The top section of a cart's spray boom folds down through 180 degrees about a hinge. From the hinge's axis, the mast's centre line is 19 mm to one side and the wall it rests against when upright 30 mm; a 16 mm hinge barrel lies against the mast, an M8 knob draws it to the wall 93 mm up, through a round nut 12 mm across and 22 mm long, and clamps of 22 mm bore sit at 356 and 1000 mm. It carries 3 kg spread over its length and is stopped at 5 m/s², which puts 6.3 N m on it at the knob; it is sprayed with crop chemicals, and 200 are built a year.

A square-cut foot would jam. Its corner at the wall would start 5 mm below the hinge's axis and have to swing out to 30.4 mm, where the wall stands at 30. A 30 degree mitre lifts that corner to 1.3 mm above the axis, so it leaves the wall at once.

The tube is 304, 22 x 2.5 mm, which welds to the barrel and nut and needs no paint. It is sawn, drilled in a jig and passivated after welding. Its top is 1030 mm above the hinge, 30 mm beyond the upper clamp's centre.

The weakest section is the 12 mm hole for the nut. Without counting the nut, 6.3 N m gives about 28 MPa there. A steady pull of some 50 N at the tip would bring it to yield, and I accept that limit.

CAD program (build123d, mm):

```python
"""Upper mast. The mitred foot swings clear of the wall it rests against.

z = 0 is on the mast's centre line, 5 below the hinge's axis, which lies toward +Y; UPPER_MAST and KNOB_Z are heights that put this axis at 1850.
"""

from functools import cache
from build123d import *

MAST_D = 22
UPPER_WALL = 2.5
UPPER_MAST = (1845, 2880)
FOOT_MITRE = 30
KNOB_Z = 1943
FOLD_NUT_D = 12
UP = (0, 0, 1)
AHEAD = (0, 1, 0)
STANDING = (Align.CENTER, Align.CENTER, Align.MIN)
CUT = Mode.SUBTRACT


def place(point, z=UP, x=None):
    return Plane(origin=point, x_dir=x, z_dir=z).location


def rod(d, start, way, length, mode=Mode.ADD):
    with Locations(place(start, way)):
        Cylinder(d / 2, length, align=STANDING, mode=mode)


def bore(d, start, way, depth):
    rod(d, start, way, depth, CUT)


@cache
def tube(d, wall, length):
    with BuildPart() as part:
        with BuildSketch():
            Circle(d / 2)
            Circle(d / 2 - wall, mode=CUT)
        extrude(amount=length)
    return part.part


def span(ends):
    return ends[1] - ends[0]


with BuildPart() as part:
    with Locations((0, 0, -MAST_D)):
        add(tube(MAST_D, UPPER_WALL, span(UPPER_MAST) + MAST_D))
    split(bisect_by=Plane.XY.rotated((-FOOT_MITRE, 0, 0)))
    bore(FOLD_NUT_D, (0, -MAST_D, KNOB_Z - UPPER_MAST[0]), AHEAD, 2 * MAST_D)

result = part.part
```
